Lower right-hand corner cover for a floor-standing machine, with a place for the mains switch or, at the rear, the cable inlets. Right is as one faces that end of the machine. Measure from the outer front corner at the cover's foot: x inward along the front, y to the rear, z up.

- The side panel begins at y 86, flush with the cover's outer side.
- The recessed front panel lies at y 303; the cover closes the step beside it, at x 292.
- The corner cover above begins at z 656.5.
- M4 threads: in the frame at the outer side, y 47, z 36 and 608; in a bar behind the inner side, y 265, z 61 and 600. Both lie 1.5 mm behind the visible surface, and may be off by half a millimetre.
- A recessed box for the switch, 152 x 105 mm inside, is welded in behind the front, centred at x 153, z 411.
- An M4 stud for the cover's earth lead is welded to the back of the front, at x 125, z 520.

It is seen by customers and knocked by trolleys. 800 a year.

The surfaces behind lie 1.5 mm back, so this is 1.52 mm sheet. DC01 steel folds well, can be welded to the switch's box, and stands up to trolleys better than a plastic cover. At 800 a year, laser and press brake need no tooling of their own.

It is one channel with two bends: a front 292 mm wide, an outer flange 84 mm deep and an inner flange 302 mm deep. These stop 2 mm before the side panel and 1 mm before the front panel. It is 653.5 mm high, which leaves a 3 mm seam to the cover above. The deep inner flange closes the step to the recessed panel and stiffens the front.

The opening is 152 x 105 mm with 4 mm corners, so the box's walls continue its edges.

All four screws enter from the two flanks, and none shows on the front. Their holes are 5.5 mm, which takes up the frame's error. White paint covers the outside; the earth stud and its seat stay bare.

CAD program (OpenSCAD, mm):

```openscad
/*
Mains column, drawn about the machine's own origin.

The brief's datum, the outer front corner at the cover's foot, lies at (825, -840, 100). Here x runs outward, against the brief's x.
*/

$fn = 96;
eps = 0.01;

ROOMY = 5.5;  // M4 holes in what is screwed to a weldment
SKIN = 1.52;
HALF_W = 825;
HALF_D = 840;
SILL = 100;
SEAM = 755;
BAY = 533;
BAY_Y = 537;
GAP = 1;
COVER_R = 2;  // inside the bends
SIDE_SEAM = 755;
COLUMN_SCREW = 793;
FOOT_ROW = 136;
LOWER_ROW = 708;
BAY_SCREW_Y = 575;
BAY_SCREWS = [161, 700];
MAIN_BOX = [152, 105];
MAIN_AT = [672, 511];


// Holes along x through a skin whose low side is at x
module holes(x, y, zs, d) {
    for (z = zs)
        translate([x - eps, y, z])
            rotate([0, 90, 0])
                cylinder(d = d, h = SKIN + 2 * eps);
}


// A rectangle with round corners, centred
module pad(size, r) {
    offset(r = r)
        square([size[0] - 2 * r, size[1] - 2 * r], center = true);
}


// A window through the front skin
module window(at, size, r, depth = 5) {
    translate([at[0], -HALF_D, at[1]])
        rotate([90, 0, 0])
            linear_extrude(2 * depth, center = true)
                pad(size, r);
}


// The column's plan, closed at the back beyond the longer leg
module plan(inset) {
    r = COVER_R + SKIN - inset;
    width = HALF_W - BAY - 2 * inset;
    depth = HALF_D - BAY_Y + 20 - 2 * inset;
    translate([BAY + inset + r, -HALF_D + inset + r])
        offset(r = r)
            square([width - 2 * r, depth - 2 * r]);
}


module channel_profile() {
    middle = (BAY + HALF_W) / 2;
    difference() {
        plan(0);
        plan(SKIN);
        // back edge of the bay side
        translate([BAY - 10, -BAY_Y - GAP])
            square([HALF_W - BAY + 20, 50]);
        // back edge of the outer side
        translate([middle, -SIDE_SEAM - GAP])
            square([HALF_W - middle + 10, 300]);
    }
}


// The channel round a lower corner, with its screw holes
module lower_column() {
    difference() {
        translate([0, 0, SILL])
            linear_extrude(SEAM - 1.5 * GAP - SILL)
                channel_profile();
        holes(HALF_W - SKIN, -COLUMN_SCREW, [FOOT_ROW, LOWER_ROW], ROOMY);
        holes(BAY, -BAY_SCREW_Y, BAY_SCREWS, ROOMY);
    }
}


difference() {
    lower_column();
    window(MAIN_AT, MAIN_BOX, 4);
}
```
